We need 60,000 rear covers a year for a servo motor, to keep wash-down off its encoder at up to 85 °C inside and to carry the encoder's socket. Measured from the joint with the rear bracket, with y toward the plug, the cover goes over a 45 mm spigot, 3 mm high, with a 1.5 mm O-ring; four M2.5 × 12 screws hold it at (−16.7, 27) and its quarter turns, and at the mirrored places 5.5 mm screw heads stand 1 mm proud. It holds a steel cup, 43.3 mm across and 44.8 at the mouth, between 3.7 and 24.2 mm, and outside, centred at 16.3 mm, a socket of 7.4 × 9 mm seated 23.9 mm from the axis and four 3 mm inserts on 8.6 × 15 mm at 25.7 mm, with a 2 mm hole for the plug's locating peg between the rear pair; it may reach 27 mm back. It must keep within the motor's 60 mm square and leave the corners open from behind for four M4 mounting screws on a 70 mm circle.

A closed shell with a socket block, seal groove and screw holes suits one moulding. PBT with 30% glass stays stiff at 85 °C, and the V0 grade suits an electrical enclosure.

A square plate, 7.5 mm thick, takes the screws, and a round cap of 48.6 mm covers the cup. The cap's wall is about 2.3 mm. A ring groove from the joint side thins the plate to a 2.4 mm skin, so that it sinks less. At the joint the seal's groove leaves 1.15 mm for the 1.5 mm cord, a squeeze of 23%. Four notches of 3.6 mm radius clear the proud screw heads.

The socket's block is flat at 25.7 mm from the axis. Its pocket is 1.8 mm deep with 0.15 mm all round for adhesive, and a window lets the pins through. The insert holes are 3.3 mm deep for 3 mm inserts. They are 2.7 mm wide, which gives inserts set hot 0.15 mm of plastic all round to grip; in holes of 3 mm, as wide as the inserts, they would find none, and the plug's screws could pull them out. The block needs a slide in the mould, and so does each shallow recess on the cap's sides. The cover ends 27 mm behind the joint.

The part in CadQuery (millimetres):

```python
"""Encoder cover. z runs rearward along the axis from the motor's mounting face, so the joint with the rear bracket lies at z = 53; y points toward the plug."""

import math
import cadquery as cq

SIDE = 60
LAND = 20  # half the width of each flat, between two corner channels
CHANNEL_R, EDGE_R, CHANNEL_LEAN = 4, 1, 1.5
DRAFT = 1
CORE_DRAFT = 3
LEAD_IN = 0.3
Z_COVER = 53
Z_PLATE = 60.5
Z_END = 80
SCREW_OUT, SCREW_ASIDE = 27, 16.7
NOTCH_R, NOTCH_END, NOTCH_FLARE = 3.6, 54.6, 25
COVER_SCREW_HOLE = 2.9
BED = 0.15
CAP_D, CAP_R, CAP_FILLET = 48.6, 3, 1.5
DISH_D, DISH_DEPTH, DIMPLE_D, DIMPLE_DEPTH, GATE_D = 26, 0.9, 4, 0.6, 1.4
SIDE_RECESS_W, SIDE_RECESS_FLARE, SIDE_RECESS_END, SIDE_RECESS_DEPTH = 30, (2.5, 4), 71.5, 0.6
BLOCK_W, BLOCK_TOP, BLOCK_Z, BLOCK_R = 14.4, 25.7, (58.7, 79.2), 1.5
MOAT_W, MOAT_LOW, MOAT_R, MOAT_START, MOAT_DEPTH = 16.2, 19.7, 2.4, 67, 0.8
SIGNAL_Z = 69.3
SIGNAL_SIZE = (7.4, 9)
SIGNAL_R = 0.6
SIGNAL_SEAT = 23.9
SIGNAL_WINDOW = (4.6, 7.6)
INSERT_GRID = (8.6, 15)
INSERT_HOLE_D = 2.7  # narrower than the 3 mm inserts, which are set hot and grip the plastic they melt
INSERT_HOLE_DEPTH = 3.3
LOCATOR_D = 2
COVER_SPIGOT = 45
COVER_BORE = 45.15
COVER_GLAND = (1.15, 1.9)
CAP_BORE, CAP_STEP, CAP_INSIDE_END, CAP_INSIDE_R, PLATE_GROOVE, PLATE_SKIN = 44, (58.8, 60), 77.2, 1, (25.3, 27.3), 2.4
HALF = SIDE / 2
TIE_AT = [(SCREW_ASIDE, SCREW_OUT), (-SCREW_OUT, SCREW_ASIDE), (-SCREW_ASIDE, -SCREW_OUT), (SCREW_OUT, -SCREW_ASIDE)]
COVER_SCREW_AT = [(-x, y) for x, y in TIE_AT]


def tan(degrees):
    return math.tan(math.radians(degrees))


def polar(r, degrees):
    return r * math.cos(math.radians(degrees)), r * math.sin(math.radians(degrees))


def turned(point, degrees):
    return polar(math.hypot(*point), math.degrees(math.atan2(point[1], point[0])) + degrees)


def polygon(corners):
    """A closed outline; a third number at a corner is its radius."""
    sketch = cq.Sketch().polygon([c[:2] for c in [*corners, corners[0]]])
    for x, y, radius in [c for c in corners if len(c) > 2]:
        sketch = sketch.reset().vertices(cq.selectors.NearestToPointSelector((x, y, 0))).fillet(radius)
    return sketch.reset()


def revolved(corners):
    """An outline of (radius, z), revolved about the axis."""
    return cq.Workplane("XZ").placeSketch(polygon(corners)).revolve(360, (0, 0, 0), (0, 1, 0))


def rounded(width, height, radius):
    return cq.Sketch().rect(width, height).vertices().fillet(radius).reset()


def body_outline():
    """The 60 mm square with four corner channels that clear the mounting screws."""
    root = LAND + (HALF - LAND) * tan(CHANNEL_LEAN)
    corner = [(HALF, LAND, EDGE_R), (root, root, CHANNEL_R), (LAND, HALF, EDGE_R)]
    return polygon([(*turned(c[:2], 90 * i), c[2]) for i in range(4) for c in corner])


def tie_notch():
    """Room for a tie screw head, open to the outside; it flares toward the flat."""
    side, far = SCREW_ASIDE - NOTCH_R, 3 * NOTCH_R
    dx, dy = polar(NOTCH_R, 225)
    return (
        cq.Workplane("XY", origin=(0, 0, Z_COVER))
        .moveTo(side, SCREW_OUT)
        .threePointArc((SCREW_ASIDE + dx, SCREW_OUT + dy), (SCREW_ASIDE, SCREW_OUT - NOTCH_R))
        .lineTo(side + 4 * NOTCH_R, SCREW_OUT - NOTCH_R)
        .lineTo(side + 4 * NOTCH_R, SCREW_OUT + far)
        .lineTo(side - far * tan(NOTCH_FLARE), SCREW_OUT + far)
        .close()
        .extrude(NOTCH_END - Z_COVER)
    )


def cap_radius(z):
    return CAP_D / 2 - (z - Z_PLATE) * tan(DRAFT)


def cover_room():
    """What the mould's core forms inside the cover."""
    gland, bore = COVER_SPIGOT / 2 + COVER_GLAND[0], COVER_BORE / 2
    corners = [(0, Z_COVER), (gland + LEAD_IN, Z_COVER), (gland, Z_COVER + LEAD_IN), (gland, Z_COVER + COVER_GLAND[1]), (bore, Z_COVER + COVER_GLAND[1]),
               (bore - (CAP_STEP[0] - Z_COVER - COVER_GLAND[1]) * tan(DRAFT), CAP_STEP[0]), (CAP_BORE / 2, CAP_STEP[1]),
               (CAP_BORE / 2 - (CAP_INSIDE_END - CAP_STEP[1]) * tan(DRAFT), CAP_INSIDE_END, CAP_INSIDE_R), (0, CAP_INSIDE_END)]
    floor = Z_PLATE - PLATE_SKIN
    lean = (floor - Z_COVER) * tan(CORE_DRAFT)
    room = revolved([(PLATE_GROOVE[0], Z_COVER), (PLATE_GROOVE[1], Z_COVER), (PLATE_GROOVE[1] - lean, floor, 0.6), (PLATE_GROOVE[0] + lean, floor, 0.6)])
    room = room.cut(
        cq.Workplane("XY", origin=(0, 0, BLOCK_Z[0] - 1.5)).box(BLOCK_W + 4, HALF, 2 * PLATE_SKIN, centered=(True, False, False))
    )
    room = room.union(revolved(corners))
    notch = tie_notch()
    for i in range(4):
        room = room.union(notch.rotate((0, 0, 0), (0, 0, 1), 90 * i))
    tie_holes = (
        cq.Workplane("XY", origin=(0, 0, NOTCH_END))
        .pushPoints(TIE_AT)
        .circle(COVER_SCREW_HOLE / 2)
        .extrude(floor - NOTCH_END, taper=CORE_DRAFT)
    )
    cover_holes = (
        cq.Workplane("XY", origin=(0, 0, Z_COVER))
        .pushPoints(COVER_SCREW_AT)
        .circle(COVER_SCREW_HOLE / 2 + (Z_PLATE - Z_COVER) * tan(DRAFT))
        .extrude(Z_PLATE - Z_COVER, taper=DRAFT)
    )
    return room.union(tie_holes).union(cover_holes)


def block_notch():
    """The way of the encoder plug over the block, cut into the plate."""
    return (
        cq.Workplane("ZX", origin=(0, BLOCK_TOP, (BLOCK_Z[0] + Z_END + HALF) / 2))
        .placeSketch(rounded(Z_END + HALF - BLOCK_Z[0], BLOCK_W, EDGE_R))
        .extrude(HALF, taper=-DRAFT)
    )


def side_recess():
    """Seen from the side, it flares toward the plate."""
    half, (long, wide) = SIDE_RECESS_W / 2, SIDE_RECESS_FLARE
    edge = [(half + wide, Z_PLATE), (half + 0.5, Z_PLATE + long, 2), (half, SIDE_RECESS_END, 0.5)]
    return polygon(edge + [(-y, *rest) for y, *rest in edge[::-1]])


dish, rear = Z_END - DISH_DEPTH, BLOCK_W / 2 - (BLOCK_Z[1] - Z_PLATE) * tan(DRAFT)
cap = [(0, Z_PLATE - 1), (CAP_D / 2 + 2 * CAP_FILLET, Z_PLATE - 1), (CAP_D / 2 + 2 * CAP_FILLET, Z_PLATE), (CAP_D / 2, Z_PLATE, CAP_FILLET), (cap_radius(Z_END), Z_END, CAP_R),
       (DISH_D / 2, Z_END), (DISH_D / 2 - 0.2, dish), (DIMPLE_D / 2, dish), (DIMPLE_D / 2 - 0.2, dish - DIMPLE_DEPTH), (GATE_D / 2, dish - DIMPLE_DEPTH), (GATE_D / 2 - 0.1, dish - 0.2), (0, dish - 0.2)]
part = (
    cq.Workplane("XY", origin=(0, 0, Z_COVER))
    .placeSketch(body_outline())
    .extrude(Z_PLATE - Z_COVER, taper=DRAFT)
    .union(revolved(cap))
)

# the moat round the socket's block
inner, end = cap_radius(Z_END) - CAP_R, Z_END - MOAT_DEPTH - 0.1
moat = revolved([(cap_radius(MOAT_START) - MOAT_DEPTH, MOAT_START), (HALF, MOAT_START), (HALF, Z_END), (inner - 0.3, Z_END), (inner - 0.2, end), (cap_radius(end) - MOAT_DEPTH, end, CAP_R - 1)])
moat = moat.intersect(
    cq.Workplane("XY", origin=(0, MOAT_LOW + HALF / 2, MOAT_START))
    .placeSketch(rounded(MOAT_W, HALF, MOAT_R))
    .extrude(Z_END - MOAT_START, taper=-DRAFT)
)
part = part.cut(moat)

block = [(BLOCK_W / 2, Z_PLATE), (rear, BLOCK_Z[1], BLOCK_R), (-rear, BLOCK_Z[1], BLOCK_R), (-BLOCK_W / 2, Z_PLATE)]
part = part.union(
    cq.Workplane("XZ", origin=(0, BLOCK_TOP, 0))
    .placeSketch(polygon(block))
    .extrude(BLOCK_TOP - CAP_D / 2 + 2 * CAP_R)
)
part = part.cut(block_notch())

# the shallow recess in each side of the cap
recess = revolved([(cap_radius(Z_PLATE) - SIDE_RECESS_DEPTH, Z_PLATE), (HALF, Z_PLATE), (HALF, Z_END), (cap_radius(Z_END) - SIDE_RECESS_DEPTH, Z_END)])
recess = recess.intersect(cq.Workplane("YZ").placeSketch(side_recess()).extrude(SIDE, both=True))
part = part.cut(recess)

part = part.cut(cover_room())

# the socket's seat, window, inserts and locator, all sunk from the top of the block
top = cq.Workplane("XZ", origin=(0, BLOCK_TOP, SIGNAL_Z))
seat_depth = BLOCK_TOP - SIGNAL_SEAT
part = (
    part
    .cut(top.placeSketch(rounded(SIGNAL_SIZE[0] + 2 * BED, SIGNAL_SIZE[1] + 2 * BED, SIGNAL_R + BED)).extrude(seat_depth))
    .cut(top.placeSketch(rounded(*SIGNAL_WINDOW, SIGNAL_R)).extrude(seat_depth + 4))
    .cut(top.rarray(*INSERT_GRID, 2, 2).circle(INSERT_HOLE_D / 2).extrude(INSERT_HOLE_DEPTH))
    .cut(top.pushPoints([(0, INSERT_GRID[1] / 2)]).circle(LOCATOR_D / 2).extrude(LOCATOR_D))
)

result = part
```
